We need the lower half of a 200 mm ball that shields a small quadcopter in collisions and is its foot on the floor. 10,000 a year; one tool must also yield the upper half.

Datum: ball centre, z toward this half's pole, angles from one arm.

- Upper half: meets at z = 0. 1.6 mm holes at radius 97.8, 22.5° and 39° each side of every arm. Sockets of 2 mm at radius 92.3, at 39° and 219°; pins 1.8 mm thick, 3.3 long, at 141° and 321°.
- Four arm tips, 90° apart: 6 wide, 3 thick, centred on z = 0, round ends about an M2 screw at radius 90.8. Its nut, 4 across flats, sits on this side.
- Light strip: radius 95.5, 4 wide, 0.4 thick, lamps outward to 96.9. The 36 lamps are 3.5 square and sit every 10°, the first at 5°. It must shine through.
- Battery, 58 x 31 x 18, enters at the pole.

Loads: 120 N flat on the pole, 20 N on one spot.

The half must be tough, open and translucent, so it is moulded in tinted polycarbonate as a lattice 3 mm deep with 24 windows. The rib flanks are bevelled both ways from a sphere of 96.4 mm radius, centred at z = 3.2, where the mould's halves meet.

The polar ring is the foot, and its 84 mm opening passes the battery's 66 mm diagonal. At the equator a 1.3 mm band wall covers the lamps and lets them shine through.

Small lugs inside the band hold the strip in a slot whose mouth widens to 2 mm. They also carry 1.1 mm pilot holes for 1.4 mm self-tapping screws. For the upper half, only those core pins change. Two pins and two sockets sit so that a half turned over fits its twin.

Each arm tip lies in a pocket 6.4 mm wide at its floor, which is 1.5 mm from the joint, with a hexagon for the nut behind it. The arm lugs stop 0.15 mm short of the joint, so the screw still clamps a plate up to 0.3 mm thin.

The part in build123d (millimetres):

```python
"""Lower cage."""

import functools
import math
from build123d import *

QUARTERS = (0, 90, 180, 270)
DRAFT = 1.5
ON_BASE = (Align.CENTER, Align.CENTER, Align.MIN)
M2_CLEAR = 2.2
BALL_R = 100
RIB_DEPTH = 3
HALF_HEIGHT = 90
BAND_HEIGHT = 3.2
BAND_WALL, BAND_FLANGE = 1.3, 1.1
RING_OUT_R, RING_IN_R, RING_HEIGHT = 44.8, 42, 3.3
UNDER_RING = HALF_HEIGHT - RING_HEIGHT
RING_NOTCH_WIDTH, RING_NOTCH_DEPTH, RING_NOTCH_OFFSET = 3.8, 1.2, 6.8
PARTING_R = 96.4  # the ribs are widest on this sphere about the band's top, where the mould's halves meet
ARCH_FOOT, ARCH_BOW, ARCH_KNEE = (31.5, BAND_HEIGHT), (27, 33.7), (16, 60)
FORK_FOOT, FORK_KNEE, FORK_SHOULDER = (22.4, BAND_HEIGHT), (22.4, 53.5), (13.3, 67.8)
STEM_CROSS = (0, 68.7)
FORK_TURN = 45
ARCH_RIB, ARCH_BAR, ARCH_TOP = (4.2, 39, 2), (3.8, 56, 34), (3.1, 22, 8)
FORK_RIB, FORK_SLOPE, FORK_BAR = (3.9, 26, 3), (3.3, 34, 10), (3.6, 50, 38)
STEM_RIB, STEM_TOP = (3.8, 13, 13), (3.1, 12, 12)
FOOT_ROUND, ARCH_ROUND, CORNER_ROUND, KNEE_ROUND = 4, 7, 3, 5
LUG_HEIGHT, LUG_WIDTH, LUG_IN_R, LUG_OUT_R, LUG_ROUND = 3.4, 4, 93.8, 99.4, 0.8
BAND_SCREW_R = 97.8
BAND_SCREW_TURNS = [quarter + turn for quarter in QUARTERS for turn in (-39, -22.5, 22.5, 39)]
BAND_SCREW_PILOT = 1.1
STRIP_R = 95.5
STRIP_SLOT_WIDTH, STRIP_SLOT_DEPTH, STRIP_MOUTH_WIDTH, STRIP_MOUTH_DEPTH = 1, 2.2, 2, 1.2  # the mouth gathers a strip that is 0.8 off
LAMP_ROOM_R, BAND_TONGUE, ARM_TONGUE = 97.1, 2.6, 8  # only a tongue of each lug reaches the strip, so a lamp has 1.1 to spare
PIN_TURNS, PIN_R, PIN_LUG_IN_R = (39, 219), 92.3, 90.2
PIN_D, PIN_TIP_D, PIN_HEIGHT, PIN_POINT, SOCKET_D, SOCKET_MOUTH = 1.8, 0.8, 3.3, 1.1, 2, 0.5
ARM_LUG_WIDTH, ARM_LUG_IN_R, ARM_LUG_ROUND = 12.4, 86.6, 2
ARM_SCREW_R, ARM_BOSS_D, ARM_BOSS_HEIGHT, ARM_NUT_SEAT = 90.8, 6.8, 5.6, 3.2
TIP_PLAY, NUT_PLAY = 0.2, 0.05  # a side, round an arm's tip and a nut in their pockets
ARM_LUG_RELIEF = 0.15  # the arm lugs don't meet, so their screw clamps a plate that is up to 0.3 thin
FRAME_THICK = 3
FRAME_TOP = FRAME_THICK / 2
ARM_TIP_WIDTH = 6
ARM_TIP_FROM = 79
NUT_FLATS = 4


def toward(spot, turn=0):
    """The direction from the middle of the band's top to a spot on a rib's line."""
    side, up = spot
    out = math.sqrt((BALL_R - RIB_DEPTH / 2) ** 2 - side**2 - up**2)
    return Vector(out, -side if turn else side, up - BAND_HEIGHT).rotate(Axis.Z, turn).normalized()


def flank(line, rib, steep_outside):
    """A window's edge along a rib, window on the left: its circle's pole and angle, its outer and inner bevel, its end."""
    first, last = line[0], line[-1]
    pole = ((line[1] - first).cross(last - first) if len(line) == 3 else first.cross(last)).normalized()
    width, steep, gentle = rib
    return pole, math.acos(pole.dot(first)) - width / 2 / PARTING_R, (steep, gentle) if steep_outside else (gentle, steep), last


def window_corners(edges, rounds, rise):
    """Three directions for each round corner of a window, on the sphere that lies rise outside the parting."""
    circles = []
    for pole, angle, bevels, end in edges:
        bevel = math.radians(bevels[rise < 0])
        circles.append((pole, angle + math.copysign(1, rise) * (bevel - math.asin(PARTING_R * math.sin(bevel) / (PARTING_R + rise))), end))
    corners = []
    for (p, a, end), (q, b, _), radius in zip(circles, circles[1:] + circles[:1], rounds):
        size, lean, across = radius / PARTING_R, p.dot(q), p.cross(q)
        u, v = math.cos(a - size), math.cos(b - size)
        foot = (p * (u - v * lean) + q * (v - u * lean)) / (1 - lean**2)
        centre = foot + across.normalized() * math.copysign(math.sqrt(1 - foot.dot(foot)), across.dot(end))
        one, two = ((centre * centre.dot(pole) - pole).normalized() for pole in (p, q))
        corners.append([centre * math.cos(size) + way * math.sin(size) for way in (one, (one + two).normalized(), two)])
    return corners, circles


def window(edges, rounds):
    """The steel that forms one window: ruled from the parting outward and inward, and closed by two flat ends."""
    hub, outlines, ends = Vector(0, 0, BAND_HEIGHT), [], []
    for rise in (-3.2, 0, 4):
        corners, circles = window_corners(edges, rounds, rise)
        arcs = []
        for before, corner, (pole, angle, _) in zip(corners[-1:] + corners, corners, circles):
            chord = before[2] + corner[0]
            middle = pole * math.cos(angle) + (chord - pole * chord.dot(pole)).normalized() * math.sin(angle)
            arcs += [(before[2], middle, corner[0]), corner]
        outlines.append(Wire([Edge.make_three_point_arc(*(hub + way * (PARTING_R + rise) for way in arc)) for arc in arcs]))
        ends.append([arc[0] for arc in arcs])
    axis = sum(ends[1], Vector()).normalized()
    inner, outer = (Wire.make_polygon([hub + way * (far / way.dot(axis)) for way in ways]) for ways, far in ((ends[0], 60), (ends[2], 106)))
    return Solid.make_loft([inner, *outlines, outer], ruled=True)


@functools.cache
def windows():
    """All 24 windows of a half: over the arm, above the arch, beside the fork and within the fork."""
    arch = [toward(s) for s in (ARCH_FOOT, ARCH_BOW, ARCH_KNEE)]
    top = [toward(s) for s in (ARCH_KNEE, (ARCH_KNEE[0], STEM_CROSS[1]), (ARCH_KNEE[0], UNDER_RING))]
    arch_left, top_left = ([Vector(p.X, -p.Y, p.Z) for p in line] for line in (arch, top))
    fork = [toward(s, FORK_TURN) for s in (FORK_FOOT, (FORK_FOOT[0], ARCH_BOW[1]), FORK_KNEE)]
    shoulder, foot, cross, head = (toward(s, FORK_TURN) for s in (FORK_SHOULDER, (0, BAND_HEIGHT), STEM_CROSS, (0, UNDER_RING)))
    ring_angle = math.asin(RING_OUT_R / PARTING_R)
    upright = math.degrees(ring_angle)

    def band(end):
        return Vector(0, 0, 1), math.pi / 2, (0, 0), end

    def ring(end):
        return Vector(0, 0, -1), math.pi - ring_angle, (upright + DRAFT, DRAFT - upright), end

    over_arm = window(
        [band(arch[0]), flank(arch, ARCH_RIB, True), flank([arch[2], arch_left[2]], ARCH_BAR, True), flank(arch_left[::-1], ARCH_RIB, True)],
        [FOOT_ROUND, ARCH_ROUND, ARCH_ROUND, FOOT_ROUND])
    above_arch = window(
        [flank([top_left[0], top[0]], ARCH_BAR, False), flank(top, ARCH_TOP, False), ring(top_left[2]), flank(top_left[::-1], ARCH_TOP, False)],
        [KNEE_ROUND, CORNER_ROUND, CORNER_ROUND, KNEE_ROUND])
    beside_fork = window(
        [band(fork[0]), flank(fork, FORK_RIB, True), flank([fork[2], shoulder], FORK_SLOPE, False), flank([shoulder, cross], FORK_BAR, False),
         flank([cross, head], STEM_TOP, False), ring(top[2]), flank(top[::-1], ARCH_TOP, True), flank(arch[::-1], ARCH_RIB, False)],
        [FOOT_ROUND, -KNEE_ROUND, -KNEE_ROUND, CORNER_ROUND, CORNER_ROUND, CORNER_ROUND, ARCH_ROUND, FOOT_ROUND])
    within_fork = window(
        [band(foot), flank([foot, cross], STEM_RIB, True), flank([cross, shoulder], FORK_BAR, True),
         flank([shoulder, fork[2]], FORK_SLOPE, True), flank(fork[::-1], FORK_RIB, False)],
        [FOOT_ROUND, KNEE_ROUND, CORNER_ROUND, CORNER_ROUND, FOOT_ROUND])
    quarter = [over_arm, above_arch, beside_fork, within_fork, beside_fork.mirror(Plane.XZ), within_fork.mirror(Plane.XZ)]
    return [one.rotate(Axis.Z, turn) for turn in QUARTERS for one in quarter]


def on_sphere(radius, z):
    return math.sqrt(radius**2 - z**2), z


@functools.cache
def cage_lattice():
    """Band, ribs and polar ring."""
    inside, slope = BALL_R - RIB_DEPTH, math.tan(math.radians(DRAFT))
    ledge = BAND_HEIGHT - BAND_FLANGE
    with BuildPart() as lattice:
        with BuildSketch(Plane.XZ):
            with BuildLine():
                RadiusArc((BALL_R, 0), on_sphere(BALL_R, HALF_HEIGHT), -BALL_R)
                Polyline(on_sphere(BALL_R, HALF_HEIGHT), (RING_IN_R, HALF_HEIGHT), (RING_IN_R + RING_HEIGHT * slope, UNDER_RING), on_sphere(inside, UNDER_RING))
                RadiusArc(on_sphere(inside, UNDER_RING), on_sphere(inside, ledge), inside)
                Polyline(on_sphere(inside, ledge), (BALL_R - BAND_WALL - ledge * slope, ledge), (BALL_R - BAND_WALL, 0), (BALL_R, 0))
            make_face()
        revolve(axis=Axis.Z)
        add(windows(), mode=Mode.SUBTRACT)
    return lattice.part


def band_lug_outline(grow=0, inside=LUG_IN_R):
    return Pos((inside + LUG_OUT_R) / 2, 0) * RectangleRounded(LUG_OUT_R - inside + 2 * grow, LUG_WIDTH + 2 * grow, LUG_ROUND + grow, mode=Mode.PRIVATE)


def arm_lug_outline(grow=0):
    return Pos((ARM_LUG_IN_R + LUG_OUT_R) / 2, 0) * RectangleRounded(LUG_OUT_R - ARM_LUG_IN_R + 2 * grow, ARM_LUG_WIDTH + 2 * grow, ARM_LUG_ROUND + grow, mode=Mode.PRIVATE)


def polar(radius, turn):
    return radius * math.cos(math.radians(turn)), radius * math.sin(math.radians(turn))


def round_the_ball(shape, turns):
    return [shape.rotate(Axis.Z, turn) for turn in turns]


def lamp_room(tongue):
    """What is cut from a lug on both sides of its tongue, outside the light strip."""
    with BuildPart() as room:
        with BuildSketch(Plane.XY.offset(STRIP_SLOT_DEPTH)):
            with Locations((STRIP_R - STRIP_SLOT_WIDTH / 2, 0)):
                with GridLocations(0, tongue + LUG_WIDTH, 1, 2):
                    Rectangle(LAMP_ROOM_R - STRIP_R + STRIP_SLOT_WIDTH / 2, LUG_WIDTH, align=(Align.MIN, Align.CENTER))
        extrude(amount=-LUG_HEIGHT, taper=-DRAFT)
    return room.part


def band_lug(inside):
    """Takes one band screw, and holds the light strip in a slot behind it."""
    room = lamp_room(BAND_TONGUE)
    with BuildPart() as lug:
        with BuildSketch(Plane.XY.offset(LUG_HEIGHT)):
            add(band_lug_outline(inside=inside))
        extrude(amount=-LUG_HEIGHT, taper=DRAFT)
        add(room, mode=Mode.SUBTRACT)
    return lug.part


def pin_lug():
    lug, shank = band_lug(PIN_LUG_IN_R), PIN_HEIGHT - PIN_POINT
    with BuildPart() as part:
        add(lug)
        with BuildSketch(Plane.XZ.shift_origin((PIN_R, 0, 0))):
            Polygon((0, 0), (0, -PIN_HEIGHT), (PIN_TIP_D / 2, -PIN_HEIGHT), (PIN_D / 2 - shank * math.tan(math.radians(DRAFT)), -shank), (PIN_D / 2, 0), align=None)
        revolve(axis=Axis((PIN_R, 0, 0), (0, 0, 1)))
    return part.part


def socket_lug():
    lug = band_lug(PIN_LUG_IN_R)
    with BuildPart() as part:
        add(lug)
        with Locations((PIN_R, 0, 0)):
            Cylinder(SOCKET_D / 2, 3 * LUG_HEIGHT, mode=Mode.SUBTRACT)
            Cone(SOCKET_D / 2 + SOCKET_MOUTH, SOCKET_D / 2, 1.5 * SOCKET_MOUTH, align=ON_BASE, mode=Mode.SUBTRACT)
    return part.part


def arm_lug():
    """Takes half of an arm's tip in a pocket, and the head or the nut of its screw in a hexagon."""
    room = lamp_room(ARM_TONGUE)
    with BuildPart() as lug:
        with BuildSketch(Plane.XY.offset(LUG_HEIGHT)):
            add(arm_lug_outline())
        extrude(amount=ARM_LUG_RELIEF - LUG_HEIGHT, taper=DRAFT)
        with BuildSketch(Plane.XY.offset(LUG_HEIGHT)):
            with Locations((ARM_SCREW_R, 0)):
                Circle(ARM_BOSS_D / 2)
        extrude(amount=ARM_BOSS_HEIGHT - LUG_HEIGHT, taper=DRAFT)
        with BuildSketch(Plane.XY.offset(ARM_NUT_SEAT)):
            with Locations((ARM_SCREW_R, 0)):
                RegularPolygon(NUT_FLATS / 2 + NUT_PLAY, 6, major_radius=False)
        extrude(amount=ARM_BOSS_HEIGHT, taper=-DRAFT, mode=Mode.SUBTRACT)
        with BuildSketch(Plane.XY.offset(FRAME_TOP)):
            SlotCenterPoint((ARM_TIP_FROM, 0), (ARM_SCREW_R, 0), ARM_TIP_WIDTH + 2 * TIP_PLAY)
        extrude(amount=-FRAME_THICK, taper=-4, mode=Mode.SUBTRACT)  # the taper leads the tip in
        with Locations((ARM_SCREW_R, 0, 0)):
            Cylinder(M2_CLEAR / 2, 3 * ARM_BOSS_HEIGHT, mode=Mode.SUBTRACT)
        add(room, mode=Mode.SUBTRACT)
    return lug.part


SOCKET_TURNS = [-turn % 360 for turn in PIN_TURNS]
PLAIN_LUG_TURNS = [turn for turn in BAND_SCREW_TURNS if turn % 360 not in (*PIN_TURNS, *SOCKET_TURNS)]


@functools.cache
def cage_blank():
    """All that the two halves share: turned over, each pin faces a socket. They come from one mould."""
    lattice = cage_lattice()
    lugs = [*round_the_ball(band_lug(LUG_IN_R), PLAIN_LUG_TURNS), *round_the_ball(pin_lug(), PIN_TURNS),
            *round_the_ball(socket_lug(), SOCKET_TURNS), *round_the_ball(arm_lug(), QUARTERS)]
    throat = STRIP_SLOT_WIDTH / 2 + (STRIP_SLOT_DEPTH - STRIP_MOUTH_DEPTH) * math.tan(math.radians(2 * DRAFT))
    slot = [(STRIP_MOUTH_WIDTH / 2, 0), (throat, STRIP_MOUTH_DEPTH), (STRIP_SLOT_WIDTH / 2, STRIP_SLOT_DEPTH)]
    with BuildPart() as half:
        add(lattice)
        add(lugs)
        with BuildSketch(Plane.XZ):
            Polygon(*[(STRIP_R + side, up) for side, up in slot], *[(STRIP_R - side, up) for side, up in slot[::-1]], align=None)
        revolve(axis=Axis.Z, mode=Mode.SUBTRACT)
        with BuildSketch(Plane.XY.offset(HALF_HEIGHT - RING_NOTCH_DEPTH)):
            with PolarLocations(RING_IN_R, 4):
                with Locations((0, RING_NOTCH_OFFSET), (0, -RING_NOTCH_OFFSET)):
                    Rectangle(4 * RIB_DEPTH, RING_NOTCH_WIDTH)
        extrude(amount=2 * RING_NOTCH_DEPTH, taper=-10, mode=Mode.SUBTRACT)
    return half.part


def ring(outside, inside, height):
    with BuildPart() as part:
        Cylinder(outside / 2, height, align=ON_BASE)
        Hole(inside / 2)
    return part.part


screw_hole_d = BAND_SCREW_PILOT

blank = cage_blank()
with BuildPart() as half:
    add(blank)
    with Locations(*[polar(BAND_SCREW_R, turn) for turn in BAND_SCREW_TURNS]):
        Cylinder(screw_hole_d / 2, 3 * LUG_HEIGHT, mode=Mode.SUBTRACT)

result = half.part
```
